- Standing tube that leads a robot's harness up through its greased waist drive. It keeps grease away from the leads.
- Datum: underside of the base's deck, z up along the turning axis.
- Deck: 26 mm thick, bore 78 mm H7, with a 1 mm chamfer at its top. The tube must stay put without screws.
- Gears with an 86 mm bore turn round it between z 116 and 196.
- A lip seal for an 80 mm shaft turns round it between z 198 and 208. It is pushed on from above after the tube is in place.
- A turning sleeve, 68 mm outside, reaches down inside it to z 181. The sleeve's shoulder is at z 211.
- Eleven leads pass in a bundle 40 mm across. A rubber grommet, pushed into the bore from below, covers its lower edge and reaches up to z 24.
- Speed 114°/s, ±180°. Quantity: 400 a year.

The tube carries almost no load; its seal track and its fit matter. It is turned from drawn C45 tube, which leaves little to bore out.

The 80 mm outside is the seal's running size and leaves 3 mm to the turning gears. The 70 mm bore leaves 1 mm round the sleeve, so the wall is 5 mm. At 114°/s the lip rubs at only 2 rad/s × 40 mm = 0.08 m/s, so the track is left unhardened. Turning leaves a fine thread that wears the lip and can carry grease past it, so the track is then plunge ground to Ra 0.2 to 0.8 µm.

The lower 26 mm is a spigot of 78.08 mm, pressed into the deck until the collar above it lands on the deck's top. This sets the height, with the lower end flush at z 0. The collar is 84 mm across and 4 mm high. A plain shoulder of 80 mm would find no flat, because the deck's chamfer opens to 80 mm too, and would sink 0.5 mm. The collar's flat reaches out to 83 mm, so it bears on a ring 1.5 mm wide. Its top, at z 30, lies 86 mm below the turning gears. It takes a blank of 85 mm outside, from which 2.5 mm a side comes off above the collar.

The top ends at z 210, 1 mm below the sleeve's shoulder. Its last 6 mm taper to 75.5 mm, about 20° a side, so that the seal's lip slides on from above without catching an edge.

CAD program (FreeCAD, mm):

```python
"""Cable tube. The underside of the deck, z 0 in the brief, lies at z = 205 here."""

import FreeCAD as App
import Part
from FreeCAD import Vector

EDGE = 0.5  # the chamfer on turned edges
DECK_UNDER = 205
J1_FACE = 231
TUBE_D, TUBE_BORE, TUBE_SPIGOT, TUBE_TOP = 80, 70, 78, 415
TUBE_COLLAR = (84, 4)  # it lands on the deck outside the bore's chamfer, which opens to 80, and sets the tube's height
TUBE_CONE = (75.5, 6)  # small end and length of the cone that leads a seal's lip onto its track
PRESS = 0.08

spigot_r = (TUBE_SPIGOT + PRESS) / 2
collar_r = TUBE_COLLAR[0] / 2
collar_top = J1_FACE + TUBE_COLLAR[1]

# (radius, z) corners
outside = [
    (spigot_r - EDGE, DECK_UNDER),
    (spigot_r, DECK_UNDER + EDGE),
    (spigot_r, J1_FACE),
    (collar_r - EDGE, J1_FACE),
    (collar_r, J1_FACE + EDGE),
    (collar_r, collar_top - EDGE),
    (collar_r - EDGE, collar_top),
    (TUBE_D / 2, collar_top),
    (TUBE_D / 2, TUBE_TOP - TUBE_CONE[1]),
    (TUBE_CONE[0] / 2, TUBE_TOP),
]
inside = [(TUBE_BORE / 2, TUBE_TOP), (TUBE_BORE / 2, DECK_UNDER)]

points = [Vector(r, 0, z) for r, z in outside + inside]
profile = Part.Face(Part.makePolygon(points + points[:1]))

result = profile.revolve(Vector(0, 0, 0), Vector(0, 0, 1), 360)
Part.show(result)
```
